- End stop between a pneumatic piston and a flat end wall; it must stay in the piston without a fastener.
- Nest in the piston face: 20 mm diameter, 2.5 mm deep, with a 21 mm undercut over the lowest 1.1 mm. Datum: the nest's floor.
- The end wall stands 4 mm above that floor at the end of the stroke. On the rod side it has a 14.6 mm hole around the rod.
- A 12 mm rod or a 10 mm screw head lies in the middle.
- Each stop: 0.7 kg arriving at up to 310 mm/s, then up to 393 N held for as long as the air is on.
- Air must get in behind it when the piston starts back.
- Greased, filtered air, -10 to 60 °C.
- 12,000 a year, four in each gripper.

The moving mass brings 0.5 x 0.7 x 0.31² = 0.034 J to a stop. The air pushes on while the ring gives: over 1 mm, 393 N adds up to 0.39 J. Together that is 0.43 J and a peak near 2 x 0.43 / 0.001 = 860 N, or 7 MPa on the ring's free face, which a plain elastic ring can still take. TPU takes repeated compression, and at 12,000 a year it is worth a mould.

The ring is 4 mm high, so 1.5 mm stands proud of the piston. It is 19.9 mm outside and 14 mm inside, 1 mm clear of the rod all round. A 20.8 mm bead, 1 mm high, squeezes through the 20 mm nest and snaps into the undercut. Its leading edge is chamfered for that.

Four notches, 2 mm wide and 0.8 mm deep, cross the free face. Without them the ring could seal on the wall and shut the air out of its middle. They leave about 122 mm² in contact on the rod side, so 393 N presses with 3.2 MPa. I estimate that the ring gives about 1 mm at a full-speed stop, which must be tested against the 1.5 mm available.

The model, in FreeCAD:

```python
"""Cushion. Its bead snaps into the piston; the vents let air under it at the end of a stroke."""

import FreeCAD as App
import Part
from FreeCAD import Vector

STROKE = 25
LEAD = 0.3  # sets the chamfer on the bead's leading edge
HOUSING_L = 46
PISTON_L = 18
NEST_D, NEST_DEEP, UNDERCUT_D, UNDERCUT_W = 20, 2.5, 21, 1.1  # holds a cushion
CUSHION_BORE, CUSHION_PLAY, VENT_W, VENT_DEEP, VENTS = 14, 0.1, 2, 0.8, 4
CUSHION_PROUD = (HOUSING_L - STROKE - PISTON_L) / 2
CUSHION_H = NEST_DEEP + CUSHION_PROUD

bore_r = CUSHION_BORE / 2
body_r = (NEST_D - CUSHION_PLAY) / 2
bead_r = (UNDERCUT_D - 2 * CUSHION_PLAY) / 2
bead_h = UNDERCUT_W - CUSHION_PLAY

profile = Part.makePolygon([
    Vector(bore_r, 0, 0),
    Vector(bead_r - LEAD, 0, 0),
    Vector(bead_r, 0, 2 * LEAD),
    Vector(bead_r, 0, bead_h),
    Vector(body_r, 0, bead_h),
    Vector(body_r, 0, CUSHION_H),
    Vector(bore_r, 0, CUSHION_H),
    Vector(bore_r, 0, 0),
])
cushion = Part.Face(profile).revolve(Vector(0, 0, 0), Vector(0, 0, 1), 360)

vent = Part.makeBox(NEST_D / 2, VENT_W, VENT_DEEP,
                    Vector(NEST_D / 4, -VENT_W / 2, CUSHION_H - VENT_DEEP))
for i in range(VENTS):
    cushion = cushion.cut(vent.rotated(Vector(0, 0, 0), Vector(0, 0, 1), i * 360 / VENTS))

result = cushion
Part.show(result)
```
